- A mobile robot's battery needs a seat low in its steel frame.
- Battery: 230 mm long, 190 wide, 110 high, 7 kg. It lies on a foam pad that is 2 mm thick under load. Straps from above hold it down and sideways; the seat must hold it lengthwise.
- Frame: two parallel 25 mm square steel rails with inner faces 216 mm apart. Datum is the rails' underside; the battery's underside lies 16 mm above it.
- The sockets on one end of the battery begin 64 mm above its underside and must stay free.
- Shocks of 3 g: about 210 N, downward or lengthwise.
- The robot is too heavy already, so every 100 g counts.
- 60 a year.

A shallow channel does both jobs: its floor carries the pad, and its two upturned ends stop the battery lengthwise. It is cut by laser from 1.5 mm S235 and folded twice, then welded between the rails, which are steel too.

The floor is 216 mm wide, the full gap, so both edges meet the rails. Its underside lies 12.5 mm above the datum, at half the rail's height, where the tube's side is flat. Sheet and pad, 1.5 and 2 mm, then bring the battery to 16 mm.

Inside, the lips stand 231 mm apart, which leaves 0.5 mm at each end. They are 25 mm high, and end some 42 mm below the sockets. A 120 x 130 mm window in the floor saves 0.18 kg; borders of 43 mm or more still carry the pad.

The part in CadQuery (millimetres):

```python
"""Battery tray. x runs along the battery; z = 0 is the floor's underside, 12.5 mm above the rails' underside."""

import cadquery as cq

TUBE = 25
RAIL_Y = 120.5
BATTERY = (230, 190, 110)
TRAY_T = 1.5
TRAY_LIP = 25

end = BATTERY[0] / 2 + 0.5 + TRAY_T
width = 2 * (RAIL_Y - TUBE / 2)

inside = (
    cq.Workplane("XY", origin=(0, 0, TRAY_T))
    .box(2 * (end - TRAY_T), width, TRAY_LIP - TRAY_T, centered=(True, True, False))
    .faces("<Z")
    .edges("|Y")
    .fillet(TRAY_T)
)
opening = (
    cq.Workplane("XY")
    .rect(120, 130)
    .extrude(TRAY_T)
    .edges("|Z")
    .fillet(15)
)
tray = (
    cq.Workplane("XY")
    .box(2 * end, width, TRAY_LIP, centered=(True, True, False))
    .faces("<Z")
    .edges("|Y")
    .fillet(2 * TRAY_T)
    .cut(inside)
    .cut(opening)
)

result = tray
```
